Design the housing that holds the elbow drive of a welding robot arm and joins it to the upper arm. Datum: centre of the output face, z inward.

- Drive: 80 mm across, seating at z = 28.5. Twelve M3 screws on a 74 circle, the first 15° from the arm's side, reach 8 mm further; a 3 mm pin opposite the arm stands out 2. Behind, the drive is 64 across, then a 70 mm board.
- Lip seal in the mouth: 81 across, 3 wide.
- Upper arm, square to the drive at z = 56: a 74 mm spigot, 10 long, its face 59 from the axis. Eight M3 screws sit 4.85 in, the first towards the output face; a 3 mm pin sits 2.5 in, 22.5° round from there, anticlockwise seen from the arm. An O-ring ends it, in a 72.8 bore. A rubber band covers the screws, on a seat 82 across that ends 9 in.
- Cover line: z = 64.5 opposite the arm, 76.5 at the sides, 101.5 above it. The cover's lugs, 76.8 across, reach 3 mm into the housing.

Peak torque 70 N m. Spatter, IP54. 100 a year, no metal dies.

A hollow tee at 100 a year without dies points to sand casting on a core. A356 casts well in 3.5 mm walls. The barrel is 84 mm across and the branch 83, blended with a 7 mm radius, since the torque turns the corner there.

Inside, a ledge takes the drive. Its 67 mm bore clears the 64 mm motor end, and about 12 mm of metal behind its face gives the twelve screws 9 mm of blind thread.

The arm's collar has a 4 mm wall, countersunk for the screws and notched for the pin. Its bore is 74 mm past the holes, then narrows by a 30° cone to 72.8, so the O-ring isn't cut on its way in.

The bores that hold drive, arm and cover carry stock and are milled, in three set-ups. The mouth is opened to 81 mm, 2.8 deep, for the seal, with lead-ins for seal and reducer. Powder coat covers the outside.

CAD program (FreeCAD, mm):

```python
"""Elbow housing."""

import math
import FreeCAD as App
import Part
from FreeCAD import Vector

PITCH = {2: 0.4, 2.5: 0.45, 3: 0.5, 4: 0.7, 5: 0.8, 6: 1, 8: 1.25, 10: 1.5}
CLEAR = {2: 2.4, 2.5: 2.9, 3: 3.4, 4: 4.5, 5: 5.5, 6: 6.6, 8: 9}
SUNK_HEAD = 2.24  # head over thread diameter
JIG_POINT = 118  # HSS drills in the jigs
SPIGOT = 10  # from the joint's face to the collar's shoulder
COLLAR_WALL = 4
FACE_GAP = 0.5  # from the joint's face back to the collar's end
SHOULDER = 2  # width of the collar's shoulder and the O-ring's step together
RIM_SCREWS = 8  # class 10.9, tightened crosswise on a dry pilot: M3 to 1.4 N m, M2.5 to 0.8
SINK = 0.15  # their heads under the collar's surface
PIN_D = 3
PIN_ANGLE = 22.5
NOTCH_W, NOTCH_DEPTH = 3.1, 4
PILOT_END = -6.7
SEAL_STEP = 0.6
SEAL_LEAD = 30
JOINT_SEAL_SEAT = 2.8
JOINT_SEAL_STEP = 0.5
SPLINE_Z = -2  # face of the circular spline
PLATE_RIM = 2
SLEEVE_FLANGE = 4
CARTRIDGE_PIN_OUT = 2
PIN_PLAY = 0.05

# z runs from the output face to the cap; the branch points along x
d = 84  # housing
length = 107.5  # over the cap
wall = 3.5
branch_z = 56
branch_l = 50  # from the axis to the band
blend = 7
band = 9
cap = (43, 31, 6)  # its depth opposite the branch, at the sides, and at the branch
rim_screw = 3
gear_screws = 12
gear_screw_l = 30
spline_w = 6.5
race_w = 14
hat_t = 3

r = d / 2
branch_r = r - 0.5
collar_r = r - 1
pilot_r = collar_r - COLLAR_WALL
seal_r = pilot_r - SEAL_STEP
rim_z = -(band + FACE_GAP) / 2 - 0.1
gear_r = r - 2
gear_pcd = d - 10
race_z = SPLINE_Z + spline_w
outer_z = race_z + 2
hat_z = race_z + race_w + 1
plate_z = hat_z + hat_t
sleeve_z = plate_z + PLATE_RIM
ledge_z = sleeve_z + SLEEVE_FLANGE
ledge_thread = outer_z + gear_screw_l - ledge_z + 1
ledge_end = ledge_z + ledge_thread + 4
ledge_r = gear_pcd / 2 - 3.5

X, Y, Z = Vector(1, 0, 0), Vector(0, 1, 0), Vector(0, 0, 1)
FLIP = App.Rotation(X, 180)

# Where the spigot that enters a housing's branch has its origin
mouth = App.Placement(Vector(branch_l + band, 0, branch_z), App.Rotation(Y, 90))


def polar(r, angle):
    return r * math.cos(math.radians(angle)), r * math.sin(math.radians(angle))


def bevelled(corners):
    """A closed outline; a third number at a corner is its chamfer."""
    points = []
    for before, here, after in zip([corners[-1], *corners], corners, [*corners[1:], corners[0]]):
        if len(here) == 2:
            points.append(here)
            continue
        for other in (before, after):
            share = here[2] / math.dist(here[:2], other[:2])
            points.append((here[0] + (other[0] - here[0]) * share, here[1] + (other[1] - here[1]) * share))
    return points


def turned(corners):
    """A round piece about z, from its (radius, z) corners."""
    points = [Vector(x, 0, z) for x, z in bevelled(corners)]
    face = Part.Face(Part.makePolygon(points + points[:1]))
    return Part.makeSolid(face.revolve(Vector(), Z, 360))


def circle_of(pcd, count, z, start=0):
    return [App.Placement(Vector(*polar(pcd / 2, start + k * 360 / count), z), FLIP) for k in range(count)]


def radial(r, z, angle):
    """A place on a barrel, with its z outward."""
    return App.Placement(Vector(), App.Rotation(Z, angle)) * App.Placement(Vector(r, 0, z), App.Rotation(Y, 90))


def holes(spots, d, depth, through=False, thread=0, reamed=False, sink=0):
    """Like holes; each spot lies on the surface, with its z out of the metal."""
    r, over = d / 2, 0.01
    top = [(sink / 2 + over, over), (r, r - sink / 2)] if sink else [(r, over)]
    if through:
        floor = [(0, -depth)]
    else:
        drill_r = (d - thread - 0.2 * reamed) / 2
        drilled = depth + 2 * thread + 0.6 * reamed
        point = drill_r / math.tan(math.radians(JIG_POINT / 2))
        floor = [(drill_r, -depth), (drill_r, -drilled), (0, -drilled - point)]
    hole = turned([(0, over), *top, (r, -depth), *floor])
    return [hole.transformed(spot.toMatrix()) for spot in spots]


def collar_bore():
    """Corners from the pilot's end through the O-ring's step and along the shoulder."""
    cone_end = PILOT_END - SEAL_STEP / math.tan(math.radians(SEAL_LEAD))
    return [(pilot_r, PILOT_END), (seal_r, cone_end), (seal_r, -SPIGOT), (pilot_r - SHOULDER, -SPIGOT)]


def collar_holes():
    spots = [mouth * radial(collar_r, rim_z, k * 360 / RIM_SCREWS) for k in range(RIM_SCREWS)]
    return holes(spots, CLEAR[rim_screw], COLLAR_WALL + 0.5, through=True, sink=round(SUNK_HEAD * rim_screw + 2 * SINK, 2))


def collar_notch():
    """The notch for the clocking pin, in the collar's end."""
    width = COLLAR_WALL + 1
    notch = Part.makeBox(width, NOTCH_W, NOTCH_DEPTH,
                         Vector(collar_r - COLLAR_WALL / 2 - width / 2, -NOTCH_W / 2, -FACE_GAP - NOTCH_DEPTH))
    return notch.transformed((mouth * App.Placement(Vector(), App.Rotation(Z, PIN_ANGLE))).toMatrix())


def above_seam():
    """What lies over the hollow curve on which a cap meets its housing."""
    arc = Part.Circle(*[Vector(x, 0, length - depth) for x, depth in zip((-r, 0, r), cap)])
    return Part.makeCylinder(arc.Radius, 2 * d, Vector(arc.Center.x, -d, arc.Center.z), Y)


def tee():
    """A barrel and its branch, blended."""
    # the barrel's seam edge is turned away from the branch
    barrel = Part.makeCylinder(r, length + 5).rotated(Vector(), Z, 180)
    branch = Part.makeCylinder(branch_r, branch_l).rotated(Vector(), Y, 90).translated(Vector(0, 0, branch_z))
    body = barrel.fuse(branch)
    return body.makeFillet(blend, [e for e in body.Edges if not isinstance(e.Curve, (Part.Circle, Part.Line))])


def housing_room(past=1):
    """The hollow of a housing; it runs past all three openings."""
    inner, throat, wide = r - wall, pilot_r - SHOULDER, branch_r - wall
    branch = turned([(0, past), (pilot_r + 0.5, past), (pilot_r + 0.5, -FACE_GAP), (pilot_r, -FACE_GAP - 0.5), *collar_bore(),
                     (throat, -SPIGOT - wall), (wide, -SPIGOT - 2 * wall), (wide, -branch_l - band), (0, -branch_l - band)])
    branch = branch.transformed(mouth.toMatrix())
    # the reducer's seat runs on across the branch
    branch = branch.cut(Part.makeCylinder(r - 0.2, ledge_end).rotated(Vector(), Z, 180))
    barrel = turned([(0, -past), (gear_r, -past), (gear_r, ledge_z), (ledge_r, ledge_z, 0.5), (ledge_r, ledge_end - 4),
                     (inner, ledge_end + 0.5), (inner, length + past), (0, length + past)])
    return barrel.rotated(Vector(), Z, 180).fuse(branch).removeSplitter()


def ledge_holes():
    screws = holes(circle_of(gear_pcd, gear_screws, ledge_z, 180 / gear_screws), 3, ledge_thread, thread=PITCH[3])
    # One pin clocks reducer, bearing plate and motor sleeve in the housing
    pin = holes(circle_of(gear_pcd, 1, ledge_z, 180), PIN_D + PIN_PLAY, CARTRIDGE_PIN_OUT + 1, reamed=True)
    return screws + pin


collar = turned([(0, -band), (collar_r, -band), (collar_r, -FACE_GAP, 0.3), (0, -FACE_GAP)])
housing = tee().fuse(collar.transformed(mouth.toMatrix())).removeSplitter()
housing = housing.cut(housing_room())
housing = housing.cut(above_seam())
housing = housing.cut(Part.makeCylinder(gear_r + JOINT_SEAL_STEP, JOINT_SEAL_SEAT))
for bore_r, z in ((gear_r + JOINT_SEAL_STEP, 0), (gear_r, JOINT_SEAL_SEAT)):  # lead-ins for the seal and the reducer
    housing = housing.cut(Part.makeCone(bore_r + 0.3, bore_r - 0.2, 0.5, Vector(0, 0, z)))
housing = housing.cut(collar_holes())
housing = housing.cut(collar_notch())
housing = housing.cut(ledge_holes())

result = housing.removeSplitter()
Part.show(result)
```
